Last gear and output shaft of a servo: 1.35 N m at stall, with 84 N sideways on the lever. It swings ±60° in grease; 30,000 a year. Datum: underside on the axis, z up, mm.

- Lower bearing 6 × 12 × 3, z 0–3. Its bore sits on a fixed spigot, so this part holds the outer ring.
- Upper bearing 6 × 10 × 2.5, z 8.9–11.4, in the housing.
- Driving pinion: 12 teeth, module 0.4, shift +0.4, centres 10.6, teeth z 2.1–6.4. Above it a 14.16 wheel on the same axis fills z 6.4–8.4.
- Sensor coupler: 4.88 round, 2 high, from z 3.2, one flat 1.74 from the axis, facing the driving pinion at mid-swing.
- Housing stops: hollows of 3.4 diameter at radius 5.6, 90° each way from the side opposite the driving pinion, from z 6.25 to 9.4.
- Lever: standard 25-tooth spline, 5.9 across, ending at z 18.2; M3 screw, 4 mm engaged.

Spline, stop pin and a pocket with a flat would each be a separate cutting job on a bar-turned gear. Metal injection moulding forms them together. The blank is then tapped, hobbed, case-hardened and ground on both bearing seats.

The lower bearing sits inside the gear. Its 11.99 mm recess leaves 1.5 mm of steel under the tooth roots and grips the outer ring. The upper journal is 5.99 mm, so that bearing slips on and no fitting force passes through its balls.

The wheel has 41 teeth, shifted −0.4 to suit the pinion at 10.6 mm, and a 4 mm face. Above it the shaft is 6.5 mm across, which clears the neighbouring wheel by 10.6 − 7.08 − 3.25 = 0.27 mm.

A 3.4 mm pin on the gear's face meets the housing stops. The weakest section in torsion is the tapped spline, 5.3 mm at its roots round a 3 mm thread: 1,350 / 26.2 = 52 MPa at stall.

CAD program (FreeCAD, mm):

```python
"""Output gear, its underside at z = 0; at mid-swing the driving pinion lies toward -x.

Values named Z_ are heights above the servo's floor, where the underside is at Z_HUB.
"""

import FreeCAD as App
import Part
from FreeCAD import Vector
from math import acos, cos, degrees, pi, radians, sin, tan

DRAFT = 0.6
EDGE_R = 0.3
FINE_R = 0.15
LEAD_IN = 0.15
SEAT_ANGLE = 25
MESH_4 = (0.4, 12, 41)
SHIFT, PRESSURE_ANGLE = 0.4, 20  # pinions shifted out, wheels in
OUTPUT_BACKLASH = 0.04
Z_HUB, HUB_D, Z_TEETH, FACE_4, COLLAR_D = 24.5, 15.0, 26.35, 4.0, 6.5
SPLINE_TEETH, SPLINE_D, SPLINE_ROOT_D, SPLINE_LAND, SPLINE_L, Z_SHAFT_END = 25, 5.9, 5.3, 0.12, 4.0, 42.7
SHAFT_THREAD, SHAFT_PITCH, THREAD_DEPTH = 3.0, 0.5, 5.0
UPPER_BEARING, LOWER_BEARING, Z_UPPER_BEARING = (6.0, 10.0, 2.5), (6.0, 12.0, 3.0), 33.4  # bore, outside, width
BEARING_PRESS = 0.01
BEARING_SLIP = 0.01
BEARING_RELIEF_D = 10.5
BEARING_RELIEF_H = 0.2
COUPLER_D = 4.8
COUPLER_H = 2.0
COUPLER_KEY = 1.7
Z_COUPLER = Z_HUB + LOWER_BEARING[2] + BEARING_RELIEF_H
JOURNAL_D = UPPER_BEARING[0] - BEARING_SLIP
RECESS_D = LOWER_BEARING[1] - BEARING_PRESS
NECK_D = 5.92
STOP_D = 3.4
STOP_H = 2.6
STOP_EDGE = 0.2
STOP_PIN_R = 5.6
ORIGIN, UP = Vector(0, 0, 0), Vector(0, 0, 1)


def polar(r, angle):
    return Vector(r * cos(radians(angle)), r * sin(radians(angle)), 0)


def tip_d(module, teeth, shift):
    return module * (teeth + 2 + 2 * shift)


def root_d(module, teeth, shift):
    return module * (teeth - 2.5 + 2 * shift)


def polygon(points):
    return Part.Face(Part.makePolygon(points + points[:1]))


def toothed(module, teeth, shift, backlash=0):
    """Section of an involute gear, with a tooth on +x."""
    alpha = radians(PRESSURE_ANGLE)
    base = module * teeth / 2 * cos(alpha)
    top, bottom = tip_d(module, teeth, shift) / 2, root_d(module, teeth, shift) / 2
    start = bottom if base < bottom + 0.02 else base

    def half(r):
        roll = acos(min(base / r, 1))
        return degrees((pi / 2 + 2 * shift * tan(alpha) - backlash / module) / teeth + tan(alpha) - alpha - tan(roll) + roll)

    def arc(*points):
        return Part.Arc(*[polar(r, a) for r, a in points]).toShape()

    step, flank = 360 / teeth, (start, (start + top) / 2, top)
    tooth = [
        arc(*[(r, -half(r)) for r in flank]),
        arc((top, -half(top)), (top, 0), (top, half(top))),
        arc(*[(r, half(r)) for r in flank[::-1]]),
    ]
    if start > bottom:
        rise = Part.LineSegment(polar(bottom, -half(start)), polar(start, -half(start))).toShape()
        fall = Part.LineSegment(polar(start, half(start)), polar(bottom, half(start))).toShape()
        tooth = [rise, *tooth, fall]
    tooth.append(arc((bottom, half(start)), (bottom, step / 2), (bottom, step - half(start))))
    return Part.Face(Part.Wire([edge.rotated(ORIGIN, UP, k * step) for k in range(teeth) for edge in tooth]))


def serration():
    """Corners of the 25T spline's section, with a tooth on +x."""
    tip, root, step = SPLINE_D / 2, SPLINE_ROOT_D / 2, 360 / SPLINE_TEETH
    land = degrees(SPLINE_LAND / SPLINE_D)
    return [polar(r, k * step + a) for k in range(SPLINE_TEETH) for r, a in ((tip, -land), (tip, land), (root, step / 2 - land), (root, step / 2 + land))]


def turned(*points):
    """Half section of a round piece, from (radius, height) points."""
    return polygon([Vector(r, 0, z) for r, z in points])


def post(diameter, height, angle=DRAFT):
    """Drafted boss or core pin that stands on z = 0."""
    end = diameter / 2 - height * tan(radians(angle))
    return Part.makeCone(diameter / 2, end, height)


def peg(diameter, height, lead_in=EDGE_R):
    """A post with a chamfered end."""
    pin = post(diameter, height)
    return pin.makeChamfer(lead_in, [e for e in pin.Edges if e.CenterOfMass.z > height - 0.01])


def drafted(corners, height, angle=DRAFT):
    """A level, counterclockwise polygon extruded up, its sides leaning in from it."""
    inset, count, upper = height * tan(radians(angle)), len(corners), []
    for i, corner in enumerate(corners):
        before = (corner - corners[i - 1]).normalize()
        after = (corners[(i + 1) % count] - corner).normalize()
        n1, n2 = UP.cross(before), UP.cross(after)
        upper.append(corner + (n1 + n2) * (inset / (1 + n1.dot(n2))) + Vector(0, 0, height))
    faces = [polygon(corners), polygon(upper)]
    for i in range(count):
        j = (i + 1) % count
        faces.append(polygon([corners[i], corners[j], upper[j], upper[i]]))
    return Part.Solid(Part.Shell(faces))


def spline():
    """The shaft's serrated end, with its lead-in."""
    end = Z_SHAFT_END - Z_HUB
    teeth = drafted(serration(), SPLINE_L).translated(Vector(0, 0, end - SPLINE_L))
    lead_in = turned((SPLINE_ROOT_D / 2 - FINE_R, end), (SPLINE_D, end), (SPLINE_D, end - SPLINE_D + SPLINE_ROOT_D / 2 - FINE_R))
    return teeth.cut(lead_in.revolve(ORIGIN, UP, 360))


def d_prism(diameter, flat, height):
    """A round with one flat, toward -x, at a distance from its axis."""
    block = Part.makeBox(diameter, 2 * diameter, height, Vector(-flat, -diameter, 0))
    return Part.makeCylinder(diameter / 2, height).common(block)


seat, seat_l, recess, width = JOURNAL_D, UPPER_BEARING[2], RECESS_D, LOWER_BEARING[2]
teeth, collar, end = Z_TEETH - Z_HUB, Z_UPPER_BEARING - Z_HUB, Z_SHAFT_END - Z_HUB

hub = Part.makeCylinder(HUB_D / 2, teeth)
wheel = toothed(MESH_4[0], MESH_4[2], -SHIFT, OUTPUT_BACKLASH).extrude(Vector(0, 0, FACE_4))
wheel.translate(Vector(0, 0, teeth))
shaft = turned((0, teeth), (COLLAR_D / 2, teeth), (COLLAR_D / 2, collar), (seat / 2, collar), (seat / 2, collar + seat_l),
               (NECK_D / 2, collar + seat_l + EDGE_R), (NECK_D / 2, end - SPLINE_L), (0, end - SPLINE_L)).revolve(ORIGIN, UP, 360)
stop = peg(STOP_D, STOP_H, STOP_EDGE).translated(Vector(STOP_PIN_R, 0, teeth + FACE_4))
gear = hub.multiFuse([wheel, shaft, spline(), stop]).removeSplitter()

# lower bearing's recess, the coupler's pocket and the screw's hole
for tool in (
    Part.makeCylinder(recess / 2, width),
    post(recess + 2 * LEAD_IN, 2 * EDGE_R, SEAT_ANGLE),
    Part.makeCylinder(BEARING_RELIEF_D / 2, width + BEARING_RELIEF_H),
    d_prism(COUPLER_D, COUPLER_KEY, COUPLER_H).translated(Vector(0, 0, Z_COUPLER - Z_HUB)),
    Part.makeCylinder(SHAFT_THREAD / 2, THREAD_DEPTH, Vector(0, 0, end - THREAD_DEPTH)),
    Part.makeCylinder((SHAFT_THREAD - SHAFT_PITCH) / 2, end),
):
    gear = gear.cut(tool)

result = gear.removeSplitter()
Part.show(result)
```
